On the robot's chest is one key, which also stops the arm. A child must find it without looking. Datum: the inner face of the chest wall, outward positive.

The wall is 2.2 mm thick, white ABS, with a 19.5 mm square opening, corners 2.7 mm. Behind it a switch stem, 3.5 mm across, ends at -1.2. It clicks at 3.5 N after 0.3 mm. A foam dot, 6 mm across and 1.5 mm thick, goes between key and stem, pressed to 1 mm, and takes up tolerances. The key is put in from inside and must not come out. Screw bosses stand 13.5 mm from the middle on both sides. Annual quantity 10,000.

To be found by touch, the key stands 4 mm proud of the chest. It is ABS like the wall, moulded, 19 mm square with 0.25 mm of play a side and 1 degree of draft. The front edge is rounded 1.2 mm.

A flange of 22 mm, 1.2 mm thick, catches behind the wall, so the key goes in from inside and can't be pulled out. It stays 2.5 mm clear of the bosses.

The key is hollow with 1.6 mm walls, because a solid block would sink in at the front. A cross of two ribs, 6 mm long and 0.9 mm thick, runs from the front down to -0.2. That is 1 mm above the stem, the foam's pressed height. The cross matches the foam dot's width, so the push arrives in the middle. Its ribs are 56% as thick as the front they stand on, where about 60% is the limit for ABS. Ribs of 1.2 mm, like the flange, would be 75%, and the cross could show as a sink mark on the key's face.

The model, in FreeCAD:

```python
"""Button. Its origin is on the torso's inner face; z points out of the chest."""

import math

import FreeCAD as App
import Part
from FreeCAD import Vector

DRAFT, RIB_DRAFT = 1, 0.5
TORSO_WALL = 2.2
BUTTON_W = 19
BUTTON_PROUD = 4
BUTTON_WALL = 1.6
BUTTON_FLANGE_T = 1.2
PAD_FITTED = 1


def centred(w, h, z, r=0):
    x, y = w / 2 - r, h / 2 - r
    corners = [Vector(x, y, z), Vector(-x, y, z), Vector(-x, -y, z), Vector(x, -y, z)]
    if not r:
        return Part.makePolygon(corners + corners[:1])
    arcs = [Part.makeCircle(r, c, Vector(0, 0, 1), 90 * i, 90 * (i + 1)) for i, c in enumerate(corners)]
    edges = []
    for i, arc in enumerate(arcs):
        following = arcs[(i + 1) % 4]
        edges += [arc, Part.makeLine(arc.Vertexes[-1].Point, following.Vertexes[0].Point)]
    return Part.Wire(edges)


def along_z(w, h, z0, z1, draft=0, r=0):
    """Extrudes a rectangle in x and y from z0 to z1; its sides lean in by the draft on the way."""
    if not draft:
        return Part.Face(centred(w, h, z0, r)).extrude(Vector(0, 0, z1 - z0))
    lean = abs(z1 - z0) * math.tan(math.radians(draft))
    end = centred(w - 2 * lean, h - 2 * lean, z1, r - lean if r else 0)
    return Part.makeLoft([centred(w, h, z0, r), end], True, True)


def fillet_top(shape, z, radius):
    return shape.makeFillet(radius, [e for e in shape.Edges if e.CenterOfMass.z > z - 0.01])


top = TORSO_WALL + BUTTON_PROUD
button = fillet_top(along_z(BUTTON_W, BUTTON_W, 0, top, DRAFT, 2.5), top, 1.2)
flange = along_z(BUTTON_W + 3, BUTTON_W + 3, -BUTTON_FLANGE_T, 0, r=3)

room_w = BUTTON_W - 2 * BUTTON_WALL
room = along_z(room_w, room_w, -BUTTON_FLANGE_T, top - BUTTON_WALL, DRAFT, 1.2)
room = fillet_top(room, top - BUTTON_WALL, BUTTON_WALL / 2)

# the cross is under 60% as thick as the front, against sink marks
cross = [
    along_z(w, h, top - BUTTON_WALL, PAD_FITTED - BUTTON_FLANGE_T, RIB_DRAFT)
    for w, h in ((6, 0.9), (0.9, 6))
]

result = button.fuse(flange).removeSplitter().cut(room).multiFuse(cross).removeSplitter()
Part.show(result)
```
